Stacked 61.6 mm long on a shaft seat of 17.05 ±0.004 mm, these sheets form the core that carries a servo motor's magnets. There are eight magnets round the axis, each 9.3 mm wide, with a flat base that lies 14 mm from the axis, 0.2 mm chamfers along the base's two long edges and a rounded top at 16.85 mm radius, with a wound band over them. The core must pass 7 N m of peak torque to the shaft, run true at 8,000 rpm and close the magnets' flux, which stays steady as the rotor turns. The yearly build takes 880,000 sheets.

Steady flux makes no eddy currents to speak of, so thin electrical steel would gain little here. Plain DC01 strip of 0.7 mm stacks to the length in 88 sheets. A compound die cuts bore and outline in one stroke, so the magnet seats run true to the shaft.

The outline is an octagon, 28 mm across its flats, which leaves 5.5 mm of iron under each magnet. Low ribs, 0.6 mm high, bound seats 9.5 mm wide: they place each magnet with 0.1 mm a side while the glue sets. They end at 15.3 mm radius, well under the band.

The bore is 17 ±0.027 mm, so the core is 0.02 to 0.08 mm tight. Even the loose end grips far beyond 7 N m; at the tight end the soft steel yields and still holds.

The part in build123d (millimetres):

```python
"""Rotor lamination."""

from build123d import *

POLES = 8
ROTOR_FLATS, ROTOR_BORE = 28, 17
CORE_SHEET = 0.7
MAGNET_POCKET = 9.5
MAGNET_RIB = 0.6

flat, edge = ROTOR_FLATS / 2, MAGNET_POCKET / 2
pole = [Vector(flat + MAGNET_RIB, -edge), Vector(flat, -edge), Vector(flat, edge), Vector(flat + MAGNET_RIB, edge)]
with BuildPart() as lamination:
    with BuildSketch() as core:
        Polygon(*[corner.rotate(Axis.Z, 360 / POLES * i) for i in range(POLES) for corner in pole], align=None)
        fillet(core.vertices(), 0.2)
        Circle(ROTOR_BORE / 2, mode=Mode.SUBTRACT)
    extrude(amount=CORE_SHEET)

result = lamination.part
```
